Children swim near this pool robot, so the outlet of each thruster needs a guard.

Measure from the thruster ring's rear face, on the shaft's axis:

- the ring is 64 mm across with a 2.3 mm wall;
- two bosses, 34 mm either side of the axis, have holes for 2.2 mm screws;
- the propeller, 56 mm across, ends 4 mm ahead of the face, and the head of its screw 2.4 mm ahead.

What it must do:

- stop a 12 mm test finger that pushes with 20 N, without touching anything that turns;
- let the jet through: at least 70 % of the opening stays free;
- come off with a screwdriver, to clear hair or stems;
- last in chlorinated or salt water at up to 35 °C.

There are two thrusters to a robot, so 40,000 guards a year.

The guard has to be stiff yet mostly open, so I mould a flat grid in PP with 30 % glass, 2.5 mm thick.

An outer ring matches the thruster's. Inside it stand three hoops, 1.6 mm wide, of 24.7, 18.1 and 11.5 mm outer radius, crossed by three bars 1.8 mm wide that run right through the centre. The gaps between ring and hoops are 5 mm each. Hoops and bars cover about 28 % of the opening, so about 72 % stays free.

The test finger sets those gaps. Two hoops, of 21 and 11.5 mm, would leave nearly 80 % free, but a gap of 29.7 − 21 = 8.7 mm. That stops the finger's 12 mm shank, but the tapered tip goes in more than 8 mm, and the propeller begins 2.5 + 4 = 6.5 mm behind the guard's outer face. A small child's finger goes right through. Into a 5 mm gap the tip goes only about 3 mm, which leaves 6.5 − 3 = 3.5 mm for the guard's own bend.

With 20 N in the middle, each of the three bars carries 6.7 N over 59 mm. That gives 53 MPa, and about 2.1 mm of bend if the ends are taken as free to tilt. The screw head is 2.4 mm away. Away from the middle, one bar takes most of the push and the hoops have to spread it, so strength and bend must both be tested.

Two eyes with 2.5 mm holes, 68 mm apart, take the screws. The grid is flat, so it moulds without slides.

The model, in CadQuery:

```python
"""Guard."""

import cadquery as cq

SMALL_BOSS = 5.4
SMALL_CLEAR = 2.5
SIDES = (1, -1)
DUCT_R = 32
DUCT_WALL = 2.3
DUCT_LUG = 34
GUARD_T = 2.5
DUCT_LUGS = [(s * DUCT_LUG, 0) for s in SIDES]

guard = cq.Workplane("XY").circle(DUCT_R).circle(DUCT_R - DUCT_WALL).extrude(GUARD_T)
for outer, width in ((24.7, 1.6), (18.1, 1.6), (11.5, 1.6)):  # 5 mm gaps keep a finger's tip off the propeller
    guard = guard.union(cq.Workplane("XY").circle(outer).circle(outer - width).extrude(GUARD_T))
for angle in (0, 60, 120):
    spoke = cq.Workplane("XY").rect(2 * DUCT_R - 2, 1.8).extrude(GUARD_T)
    guard = guard.union(spoke.rotate((0, 0, 0), (0, 0, 1), angle))
guard = guard.union(
    cq.Workplane("XY").pushPoints(DUCT_LUGS).circle(SMALL_BOSS / 2 + 0.6).extrude(GUARD_T)
)
guard = guard.cut(
    cq.Workplane("XY").pushPoints(DUCT_LUGS).circle(SMALL_CLEAR / 2).extrude(GUARD_T)
)

result = guard
```
